- Goes between a bolted foot and the deck tray of a robot cart, inside the foot's sealing gasket. It must stop the bolts from crushing the gasket.
- Gasket: a silicone frame, 2 mm thick, with an opening of 100 by 176 mm. It seals best when squeezed by 20 to 30%, and bulges a little.
- Six M6 bolts pass through at x ±43 mm and y −80, 0 and 80 mm from the foot's middle.
- Load: 3.3 kN from one leg of the vessel on the deck, plus the bolts' clamp.
- Washing water and food-plant cleaners may reach it if the seal fails.
- 1200 a year.

The gasket's squeeze is set by metal, not by how hard someone pulls the spanner. A shim 1.5 mm thick stops the foot when the 2 mm silicone has lost a quarter.

It fills almost the whole opening, at 98 by 174 mm. The foot then rests on a full face instead of on washers round the bolts, and the leg's 3.3 kN comes to only 0.2 MPa. A gap of 1 mm all round leaves the silicone room to bulge inward.

Six 6.6 mm holes let the bolts pass, and the bolts keep the shim in place, so it needs no fixing of its own.

It is laser-cut from 304 sheet, whose rolled thickness is accurate enough as it comes, and which stands the cleaners. Tumbling takes off the burrs, which would otherwise hold the faces apart or cut the gasket. It is then passivated.

The model, in CadQuery:

```python
"""Locator shim."""

import cadquery as cq

FOOT_W = 108
FOOT_L = 184
FOOT_R = 5
GASKET_IN = 4
SHIM_T = 1.5
FOOT_BOLTS = [(x, y) for x in (-43, 43) for y in (-80, 0, 80)]
CLEAR = {3: 3.4, 4: 4.5, 5: 5.5, 6: 6.6, 8: 9, 10: 11, 16: 17.5}  # ISO 273, medium

thickness = SHIM_T
grow = -GASKET_IN - 1

plate = (
    cq.Workplane("XY")
    .box(FOOT_W + 2 * grow, FOOT_L + 2 * grow, thickness, centered=(True, True, False))
    .edges("|Z")
    .fillet(max(2, FOOT_R + grow))
    .faces(">Z")
    .workplane(origin=(0, 0, thickness))
    .pushPoints(FOOT_BOLTS)
    .hole(CLEAR[6])
)

result = plate
```
